The forearm of a toy robot is a hollow shell that holds the upper arm's tongue at one end and lets the hand turn at the other. This half has to hold both joints in any pose a child sets. Datum: elbow axis, square to the seam; sizes in mm.

- Tongue: radius 8, face 6.9 from the seam, bore 7.7 opening to 8.0.
- Elbow brake: silicone washer, 12 × 8.5 × 1.5, to be squeezed by about a quarter.
- Wrist axis: along the arm in the seam. The hand's flange is 13 diameter, from 30.6 to 32.8 along the arm, on a 9 neck.
- A tab on that flange is 4.4 wide and reaches 8.1 from the axis. The hand must stop at 90° each way.
- Wrist brake: rubber pad, 4 × 2 × 2.5.
- The outer half has screw bosses at 0 and 25, their faces 3 and 2 short of the seam, and rim pins at 19, 1.8 in diameter and 2.2 high, 10.7 behind the arm's axis and 10.3 ahead of it.
- Made 200,000 times a year; the hand may carry 10 g.

I gather both brakes in this half, so the other one stays a simple cover and the rubber parts can be loaded into one open shell.

At the elbow a 12.5 mm recess takes the washer, with its floor 8.05 mm from the seam. The tongue's face is at 6.9 mm, so the washer is squeezed to 1.15 mm. A 7.4 mm post in the middle carries the tongue and reaches 3 mm past the seam; the elbow screw runs inside it.

At the wrist a small box on the wall grips the pad in a 3.7 × 1.7 mm pocket. The pad's face stands 6.1 mm from the axis against a flange of 6.5 mm radius, so it is pressed by 0.4 mm. Two ribs beside the flange catch the tab at 90° each way.

Injection-moulded ABS makes shell, post, pocket and stops in one piece, and the wells put both screw heads on the inner side. The shell's wall is 1.5 mm, less 0.5 mm under the sunk panel, which leaves 1.0 mm there. The elbow's cheek is 2.5 to 3.3 mm thick and the cuff about 3.4 mm, over twice the wall, so the cuff cools last and may show sink marks.

CAD program (build123d, mm):

```python
"""Forearm inner left."""

import math
from functools import cache
from build123d import *

LIMB_WALL = 1.5
DRAFT, PIN_DRAFT, SKIN_DRAFT = (math.tan(math.radians(a)) for a in (1.2, 1, 2))
FAR = 45  # beyond the outside of every shell
SCREW_L = 8
PILOT_D = 1.8
CLEAR_D = 2.5
WELL_D = 5
BOSS_D, WELL_BOSS_D, SPIGOT_D, SPIGOT_H, SEAT_H = 4.6, 7.4, 4, 1, 2.6
PILOT_L = SCREW_L + 0.6  # from under the head to the floor of its pilot hole
DOWEL_D, DOWEL_H, DOWEL_PLAY, DOWEL_BOSSES = 1.8, 2.2, 0.1, {True: 3, False: 3.8}  # rim pins keep each seam flush; the bosses under a pin and round its hole
LEAD_IN = 0.5  # at the mouth of a bearing
PLAY = 0.2
PAD, PAD_SQUEEZE, PAD_GRIP = (4, 2, 2.5), 0.4, 0.3  # the rubber that brakes neck, wrists and thumbs
BRAKE_WASHER, WASHER_SQUEEZE = (12, 8.5, 1.5), 0.35  # the silicone that brakes lifts and elbows
BRAKE_T = BRAKE_WASHER[2] - WASHER_SQUEEZE
FORE_L = 36
FORE_DOWELS = [(-10.7, 19), (10.3, 19)]
CHEEK_R = 8.4
CHEEK_TOP = 10.5
TONGUE_H = 6.9
ELBOW_BOSS_D = 14
FOREARM = [(8.5, -10.5, 8.3, 10.9, 4), (11, -11.3, 8.5, 11.3, 3.6), (15, -12.6, 11.5, 12.6, 2.8), (21, -13.2, 13, 13, 2.5), (27, -12.3, 12.3, 12.2, 2.3), (32, -10.8, 10.8, 10.8, 2.1)]
CUFF = [(30.3, 9.5), (31.3, 12.2), (33.6, 12.4), (FORE_L, 10)]  # y, radius
FORE_PAD = [(-5, 10), (5, 10), (8, 15), (7.5, 25), (4.5, 29), (-4.5, 29), (-7.5, 25), (-8, 15)]
FORE_PANEL = [(-4, 17), (4, 17), (7.5, 20.5), (8, 29), (-8, 29), (-7.5, 20.5)]
FORE_DENT = [(9.2, 17.5), (10.8, 18), (11.7, 21), (11.2, 26), (9, 27.3)]
ELBOW_SCREW, FORE_SCREW = (0, 0, 3), (0, 25, 2)
WRIST_D, WRIST_FLANGE_D, WRIST_FLANGE, WRIST_TAB = 9, 13, (-5.4, -3.2), (2.2, 8.1)
WRIST_PAD = (0, FORE_L - 4.3, WRIST_FLANGE_D / 2 - PAD_SQUEEZE)


def turn(point, angle):
    c, s = math.cos(math.radians(angle)), math.sin(math.radians(angle))
    return (point[0] * c - point[1] * s, point[0] * s + point[1] * c)


def polar(radius, angle, centre=(0, 0)):
    x, y = turn((radius, 0), angle)
    return (centre[0] + x, centre[1] + y)


def flip(outline):
    return [(-x, y) for x, y in reversed(outline)]


def pair(*outlines):
    return [o for outline in outlines for o in (outline, flip(outline))]


def rect(x0, x1, y0, y1):
    return [(x0, y0), (x1, y0), (x1, y1), (x0, y1)]


def grown(outline, by):
    """The outline with each side moved outward."""
    n = len(outline)
    way = math.copysign(1, sum(outline[i - 1][0] * outline[i][1] - outline[i][0] * outline[i - 1][1] for i in range(n)))
    normals = [Vector(b[1] - a[1], a[0] - b[0]).normalized() * way for a, b in zip(outline, [*outline[1:], outline[0]])]
    moves = [(normals[i - 1] + normals[i]) * (by / (1 + normals[i - 1].dot(normals[i]))) for i in range(n)]
    return [(x + m.X, y + m.Y) for (x, y), m in zip(outline, moves)]


def polyhedron(*rings):
    polygons = [rings[0], rings[-1], *([a[i - 1], a[i], b[i], b[i - 1]] for a, b in zip(rings, rings[1:]) for i in range(len(a)))]
    return Solid(Shell([Face(Wire.make_polygon(p)) for p in polygons]))


def block(outline, root, tip, draft=DRAFT):
    """A drafted prism along Z that has this outline at its tip."""
    return polyhedron([(*p, tip) for p in outline], [(*p, root) for p in grown(outline, draft * abs(root - tip))])


def peg(at, d, root, tip, draft=PIN_DRAFT):
    """A drafted round along Z that has this diameter at its tip."""
    length, plane = abs(root - tip), Plane((at[0], at[1], tip), z_dir=(0, 0, root - tip))
    return Solid.make_cone(d / 2, d / 2 + draft * length, length, plane) if draft else Solid.make_cylinder(d / 2, length, plane)


def bar(start, end, d):
    way = Vector(end) - Vector(start)
    return Solid.make_cylinder(d / 2, way.length, Plane(start, z_dir=way))


def turned(profile, at=(0, 0), heading=90, angle=180):
    """A profile of (radius, length) revolved about a line in the parting face: the half above it, or all round."""
    section = Face(Wire.make_polygon([(*(a + b for a, b in zip(at, turn((length, r), heading))), 0) for r, length in profile]))
    return Solid.revolve(section, angle, Axis((*at, 0), (*polar(1, heading), 0)))


def spun(profile, at=(0, 0)):
    """A profile of (radius, z) revolved about Z."""
    return Solid.revolve(Face(Wire.make_polygon([(at[0] + r, at[1], z) for r, z in profile])), 360, Axis((*at, 0), (0, 0, 1)))


def bore(at, d, mouth, bottom, lead=LEAD_IN):
    """A straight hole along Z with a lead-in at its mouth."""
    step, r = math.copysign(1, bottom - mouth), d / 2
    return spun([(0, mouth - step / 10), (r + lead + 0.1, mouth - step / 10), (r, mouth + step * lead), (r, bottom), (0, bottom)], at[:2])


def slot(a, b, d, root, tip, draft=PIN_DRAFT):
    """A drafted slot with round ends about a and b."""
    heading = math.degrees(math.atan2(b[1] - a[1], b[0] - a[0]))

    def ring(r, z):
        p = [(*polar(r, heading + t, c), z) for c, t in ((b, -90), (b, 0), (b, 90), (a, 90), (a, 180), (a, 270))]
        return Wire([Edge.make_three_point_arc(*p[:3]), Edge.make_line(p[2], p[3]), Edge.make_three_point_arc(*p[3:]), Edge.make_line(p[5], p[0])])

    return Solid.make_loft([ring(d / 2, tip), ring(d / 2 + draft * abs(root - tip), root)], ruled=True)


def plate(outline, top, lean=(0, 0), bevel=(0.7, 1), inset=0, floor=0, draft=DRAFT):
    """An armour plate that stands on the parting: a leaning flat top, and a bevel (wide, deep) round it. With inset: the hollow under it."""
    cx, cy = ((min(v) + max(v)) / 2 for v in zip(*outline))
    wide = max(bevel[0] - inset / 2, 0.2)
    deep, top, floor = bevel[1] * wide / bevel[0], top - inset * math.hypot(1, *lean), floor - bool(inset)
    ring = lambda by, drop: [Vector(x, y, top - drop + lean[0] * (x - cx) + lean[1] * (y - cy)) for x, y in grown(outline, by - inset)]
    edge, under = ring(0, deep), ring(draft, deep + 1)
    return polyhedron(ring(-wide, 0), edge, [a + (b - a) * ((a.Z - floor) / (a.Z - b.Z)) for a, b in zip(edge, under)])


def row_at(rows, y, smooth=True):
    """The row at y, on curves that pass through the given rows and never overshoot them."""
    y = min(max(y, rows[0][0]), rows[-1][0])
    k = max(i for i in range(len(rows) - 1) if rows[i][0] <= y)
    rate = lambda i, c: (rows[i + 1][c] - rows[i][c]) / (rows[i + 1][0] - rows[i][0])
    h, out = rows[k + 1][0] - rows[k][0], []
    t = (y - rows[k][0]) / h
    for c, (a, b) in enumerate(zip(rows[k], rows[k + 1])):
        m = rate(k, c)
        p, q = (2 * m * n / (m + n) if m * n > 0 else 0 for n in (rate(max(k - 1, 0), c), rate(min(k + 1, len(rows) - 2), c))) if smooth else (m, m)
        out.append((1 + 2 * t) * (1 - t) ** 2 * a + t * t * (3 - 2 * t) * b + h * t * (1 - t) * ((1 - t) * p - t * q))
    return out


def row_inside(rows, y, inset, smooth=True):
    """The row at y of the surface that lies inset under the skin."""
    near = [(row_at(rows, y + inset * math.sin(t), smooth), inset * math.cos(t)) for t in (math.radians(a) for a in range(-90, 91, 9 if inset else 90))]
    pick = min if inset > 0 else max
    return [y, *(way * pick(way * r[c] - back for r, back in near) for c, way in ((1, -1), (2, 1), (3, 1))), *row_at(rows, y, smooth)[4:]]


def section(points, y, shear, degree):
    """A half section across Y at y: a smooth arch inside the points (x, z)."""
    poles = [(x, y + shear * (z - points[0][1]), z) for x, z in points]
    knots = [0] * degree + list(range(len(poles) - degree + 1)) + [len(poles) - degree] * degree
    return Wire([Edge.make_bspline(poles, knots, degree)])


def lofted(arches, ruled):
    """The solid under a loft of arches, shut by flat ends and a flat parting face."""
    skin = Shell.make_loft(arches, ruled)
    ends = [Face(Wire([*a.edges(), Edge.make_line(a @ 1, a @ 0)])) for a in (arches[0], arches[-1])]
    if ruled:
        base = [Face(Wire.make_polygon([a @ 0, a @ 1, b @ 1, b @ 0])) for a, b in zip(arches, arches[1:])]
    else:
        rims = skin.edges().sort_by(lambda e: (e @ 0.5).Z)[:2]
        base = [Face(Wire([*rims, *(Edge.make_line(a @ 1, a @ 0) for a in (arches[0], arches[-1]))]))]
    return Solid(Shell([*skin.faces(), *ends, *base]))


def dome(rows, inset=0, crown=0.5, floor=0, open_end=False, count=16):
    """Half of a flowing body through rows (y, x0, x1, top, fullness at x0, at x1); 2 is an ellipse, 6 nearly square. With inset: the room inside, or a skin outside."""
    start, end = rows[0][0] + inset, rows[-1][0] + (abs(inset) if open_end else -inset)
    fine = [row_inside(rows, start + (end - start) * k / 60, inset) for k in range(61)]
    run = [0]
    for a, b in zip(fine, fine[1:]):
        run.append(run[-1] + math.hypot(b[0] - a[0], max(abs(u - v) for u, v in zip(a[1:4], b[1:4]))))
    laid, base, wires = [(s, *r) for s, r in zip(run, fine)], floor - 0.5 * (inset > 0), []
    for k in range(count):
        s = run[-1] * k / (count - 1)
        _, y, x0, x1, top, n0, n1 = row_at(laid, s, False)
        steep = 2 / (row_at(laid, min(s + 1, run[-1]), False)[1] - row_at(laid, min(s + 1, run[-1]) - 2, False)[1] + 0.3)
        middle, points = x0 + crown * (x1 - x0), []
        for angle in range(0, 181, 15):
            c, up, n = abs(math.cos(math.radians(angle))), math.sin(math.radians(angle)) * (angle < 180), n0 if angle < 90 else n1
            r, reach = (c ** n + up ** n) ** (-1 / n), (x0 if angle < 90 else x1) - middle
            rise = (top - base) * r * up
            points.append((middle + (reach - math.copysign(SKIN_DRAFT * max(steep, 1) * rise, reach)) * r * c, base + rise))
        wires.append(section(points, y, DRAFT * (1 - 2 * k / (count - 1)), 3))
    return lofted(wires, False)


def height(rows, x, y, lift=0, crown=0.5, floor=0):
    """How high a dome's skin stands over (x, y), or a surface that is lifted off the skin."""
    _, x0, x1, top, n0, n1 = row_inside(rows, y, -lift)
    middle = x0 + crown * (x1 - x0)
    t, n = ((middle - x) / (middle - x0), n0) if x < middle else ((x - middle) / (x1 - middle), n1)
    return floor + lift + (top - floor - lift) * max(1 - t ** n, 0) ** (1 / n)


def stencil(rows, outline, rise, bevel, **form):
    """The prism that bounds a panel (or, with a negative rise, a recess) on a dome, with its flanks bevelled where they cross the skin."""
    def ring(by, level):
        corners = [Vector(p) for p in grown(outline, by)]
        sides = [[a + (b - a) * (k / 3) for k in range(4)] for a, b in zip(corners, corners[1:] + corners[:1])]
        return [Edge.make_spline([(p.X, p.Y, level(p)) for p in side], parameters=[0, 1, 2, 3]) for side in sides]

    ends = (FAR, -10) if rise > 0 else (-10, FAR)
    rings = [ring(-bevel, lambda p: ends[0]), ring(-bevel, lambda p: height(rows, p.X, p.Y, 1.6 * rise, **form)),
             ring(bevel, lambda p: height(rows, p.X, p.Y, -0.6 * rise, **form)), ring(bevel + DRAFT * FAR, lambda p: ends[1])]
    flanks = [Face.make_surface_from_curves(a, b) for upper, lower in zip(rings, rings[1:]) for a, b in zip(upper, lower)]
    return Solid(Shell([*flanks, Face(Wire(rings[0])), Face(Wire(rings[-1]))]))


def recesses(rows, outlines, depth, bevel=0.6, **form):
    """What is cut from a dome for sunk panels that follow its skin."""
    skin = dome(rows, depth, **form)
    return [part for o in outlines for part in stencil(rows, o, -depth, bevel, **form).cut(skin).solids()]


def union(first, *others):
    return first.fuse(*others) if others else first


def boss(screw, well, floor=0):
    return peg(screw, WELL_BOSS_D, FAR, floor - screw[2]) if well else post(screw, floor + screw[2])


def post(at, face):
    """A screw boss, cored down to the wall that it stands on."""
    return peg(at, BOSS_D, FAR, face).cut(peg(at, 1.1, face - 1, face + 16))


def boss_end(screw, well, floor=0):
    """What of a boss stands beyond its half's parting or shoulder."""
    joint = screw[2]
    if not well:
        return [peg(screw, SPIGOT_D, floor + joint + 0.5, floor + joint - SPIGOT_H, 0)]
    return [peg(screw, WELL_BOSS_D, floor + 2, floor - joint)] if joint else []


def screw_holes(screw, well, floor=0):
    z = floor + (-screw[2] if well else screw[2])
    if not well:
        depth = PILOT_L - SEAT_H
        r, lean = PILOT_D / 2, PIN_DRAFT * depth / 2
        return spun([(0, z - 2), (1.2, z - 2), (1.2, z - SPIGOT_H), (r + lean, z - 0.6), (r - lean, z + depth), (0, z + depth)], screw[:2])
    socket, r = (SPIGOT_D + PLAY) / 2, CLEAR_D / 2
    return spun([(0, z - 1), (socket + 0.3, z - 1), (socket + 0.3, z), (socket, z + 0.3), (socket, z + SPIGOT_H), (r, z + SPIGOT_H), (r, z + SEAT_H),
                 (WELL_D / 2, z + SEAT_H), (WELL_D / 2 + PIN_DRAFT * (FAR - z), FAR), (0, FAR)], screw[:2])


def dowel_bosses(places, pins, floor=0):
    return [peg(at, DOWEL_BOSSES[pins], FAR, floor - 1) for at in places]


def dowels(places, pins, floor=0, play=DOWEL_PLAY):
    """Gives the half that is being built its rim pins, or the holes for them."""
    r, tip = DOWEL_D / 2, floor - DOWEL_H
    if pins:
        add([spun([(0, floor + 0.5), (r, floor + 0.5), (r, tip + 0.4), (r - 0.35, tip), (0, tip)], at) for at in places])
    else:
        add([bore(at, DOWEL_D + play, floor, floor + DOWEL_H + 0.5, 0.3) for at in places], mode=Mode.SUBTRACT)


def pad_cradle(pad):
    """The box on a shell's wall, cored down to it, that holds a friction pad (x, y, its rubbing face)."""
    x, y, face = pad
    return block(rect(x - 3.2, x + 3.2, y - 2.2, y + 2.2), FAR, face + 1, PIN_DRAFT).cut(block(rect(x - 1, x + 1, y - 0.6, y + 0.6), face, face + 12, PIN_DRAFT))


def pad_pocket(pad):
    (x, y, face), (a, b) = pad, ((side - PAD_GRIP) / 2 for side in PAD[:2])
    return block(rect(x - a, x + a, y - b, y + b), face, face + PAD[2], 0)


FOREARM_ROWS = [(*r, r[-1]) for r in FOREARM]


def forearm_skin(outer, inset=0):
    (y0, r0), (y1, r1), (y2, r2), (y3, r3) = CUFF
    cuff, r, end = [(0, y0), (r0, y0), (r1, y1), (r2, y2), (r3, y3 - 0.2), (0, y3)], 10.4 - inset, FORE_L + WRIST_FLANGE[1] + LIMB_WALL + 0.27 - inset
    parts = [turned([(0, 27), (r, 27.2), (r, end - 0.2), (0, end)], angle=360) if inset else turned(cuff)]
    if outer:
        parts.append(plate(FORE_PAD, 15.6, (0, -0.03), (2.3, 2.6), inset))
    return union(dome(FOREARM_ROWS, inset), *parts)


def elbow_gap(outer):
    """The room for the upper arm's tongue, which the brake washer in the inner cheek presses against the outer one."""
    gap = block(rect(-12, 12, -12, FOREARM[0][0] + 0.25), -1, TONGUE_H + 0.3 * (not outer))
    return gap if outer else gap.fuse(peg((0, 0), BRAKE_WASHER[0] + 0.5, 0, TONGUE_H + BRAKE_T))


def wrist_bore(by=0):
    return bar((0, FORE_L + WRIST_FLANGE[1] - 0.5, 0), (0, FORE_L + 1, 0), WRIST_D + PLAY + 2 * by)


@cache
def forearm_half(outer):
    screws, r = [ELBOW_SCREW, FORE_SCREW], ELBOW_BOSS_D / 2
    with BuildPart() as half:
        add(forearm_skin(outer))
        add(slot((0, 0), (0, 4), 2 * CHEEK_R - 0.1, TONGUE_H - 1, CHEEK_TOP) & block(rect(-12, 12, -12, 10), 0, FAR, 0))
        add(spun([(r, CHEEK_TOP - 0.5), (r - 0.6, CHEEK_TOP + 0.8), (r - 2, CHEEK_TOP + 0.8), (r - 2.8, CHEEK_TOP - 0.5)]))
        add(recesses(FOREARM_ROWS, [FORE_DENT], 0.5, 0.3) if outer else recesses(FOREARM_ROWS, [FORE_PANEL], 0.5, 1), mode=Mode.SUBTRACT)
        inside = [boss(FORE_SCREW, not outer), *dowel_bosses(FORE_DOWELS, outer)]
        if not outer:  # the wrist's brake and stops
            inside.append(pad_cradle(WRIST_PAD))
            inside += [block(o, FAR, WRIST_TAB[0] + 0.05, PIN_DRAFT) for o in pair(rect(WRIST_FLANGE_D / 2 + 0.4, 14, FORE_L + WRIST_FLANGE[0], FORE_L))]
        add([forearm_skin(outer, LIMB_WALL).cut(*inside), elbow_gap(outer)], mode=Mode.SUBTRACT)
        add([wrist_bore()] if outer else [wrist_bore(), pad_pocket(WRIST_PAD)], mode=Mode.SUBTRACT)
        add(peg(ELBOW_SCREW, WELL_BOSS_D, TONGUE_H + BRAKE_T + 0.5, ELBOW_SCREW[2] if outer else -ELBOW_SCREW[2]))
        add(boss_end(FORE_SCREW, not outer) + (boss_end(ELBOW_SCREW, False) if outer else []))
        add([screw_holes(s, not outer) for s in screws], mode=Mode.SUBTRACT)
        dowels(FORE_DOWELS, outer)
    return half.part


part = forearm_half(False)

with BuildPart() as other:
    add(part.mirror(Plane.XY))

result = other.part
```
